- Second separating stage of a vacuum cleaner: spins fine dust out of air that has already lost its coarse dirt.
- Datum: common axis, z up along it. In use it leans 43° from the vertical.
- Stands on a shroud floor at z -98, which has a 48 mm hole leading to a closed dust tube of 44 mm bore at its lower end.
- Two ribs on that floor, 4 mm high, leave a slot 1.8 mm wide at 45 degrees, from radius 28 to 34 mm. They take the turning force of the swirl.
- Above lies a flat tray, underside at z -35. Its outlet tube, 36.8 mm outside, reaches down to z -71.
- The shroud's inside radius is 46.9 mm at z -57 and 43 mm at z -98. Air arrives from all round.
- Air: 25 L/s, through at least 600 mm².
- 100,000 a year; pulled out for washing.

Air comes from all sides and must enter spinning, so I put six curved vanes on a flange at z -57. They are 22 mm high and end at the tray, which closes their tops. Neighbouring vanes overlap and leave gaps of about 6.7 mm that blow along the wall. Together they make 6 × 22 × 6.7 = 880 mm², or 28 m/s at 25 L/s.

Below the flange the wall narrows from radius 31 mm to a 24 mm opening at z -143, inside the dust tube. A shoulder rests on the shroud's floor, and a 47.7 mm spigot centres the cone in the 48 mm hole. A thin rib drops into the slot and stops it from turning.

PP suits washing and light loads. Vanes, cone and rib all open along the axis, so a two-part tool, parted at the flange, moulds it without slides.

The part in CadQuery (millimetres):

```python
"""Cone. Its curved vanes overlap, and make nozzles that blow along the wall, anticlockwise seen from above, as the first stage's air swirls outside the shroud."""

from math import radians, tan
import cadquery as cq

THIN = 2
SKIRT_Z = -98
TUBE_R = 26
TRAY_Z = -35
VANE_Z = -57
CONE_R, NOZZLES, NOZZLE_R, NOZZLE_ARC = 31, 6, 60, 37


def turned(points, arc=360):
    """A profile (r, z) revolved about z; a sector is centred on x."""
    solid = cq.Workplane("XZ").polyline(points).close().revolve(arc, (0, 0, 0), (0, 1, 0))
    return solid.rotate((0, 0, 0), (0, 0, 1), -arc / 2) if arc < 360 else solid


CONE_KEY = 45

seat = TUBE_R - THIN
vane = (
    turned([(NOZZLE_R, VANE_Z), (NOZZLE_R + 1.8, VANE_Z), (NOZZLE_R + 1.55, TRAY_Z), (NOZZLE_R + 0.25, TRAY_Z)], NOZZLE_ARC)
    .rotate((0, 0, 0), (0, 0, 1), -NOZZLE_ARC / 2)
    .translate((CONE_R + 0.1 - NOZZLE_R, 0, 0))
)

key_height = VANE_Z - 1 - (SKIRT_Z + 0.5)
draft = key_height * tan(radians(0.5))
key = (
    cq.Workplane("XY", origin=(26.5, 0, VANE_Z - 1))
    .rect(13, 2)
    .workplane(offset=-key_height)
    .rect(13 - 2 * draft, 2 - 2 * draft)
    .loft(ruled=True)
    .rotate((0, 0, 0), (0, 0, 1), CONE_KEY)
)

result = (
    turned([(0, VANE_Z), (43, VANE_Z), (43, VANE_Z - THIN), (CONE_R + 1.6, VANE_Z - THIN), (seat + 1.4, SKIRT_Z), (seat - 0.15, SKIRT_Z), (seat - 0.4, SKIRT_Z - 8), (14, -143), (0, -143)])
    .union(key)
    .cut(turned([(0, VANE_Z), (CONE_R, VANE_Z), (seat - THIN, SKIRT_Z), (seat - 2.4, SKIRT_Z - 8), (12, -143), (0, -143)]))
)
for i in range(NOZZLES):
    result = result.union(vane.rotate((0, 0, 0), (0, 0, 1), i * 360 / NOZZLES))
```
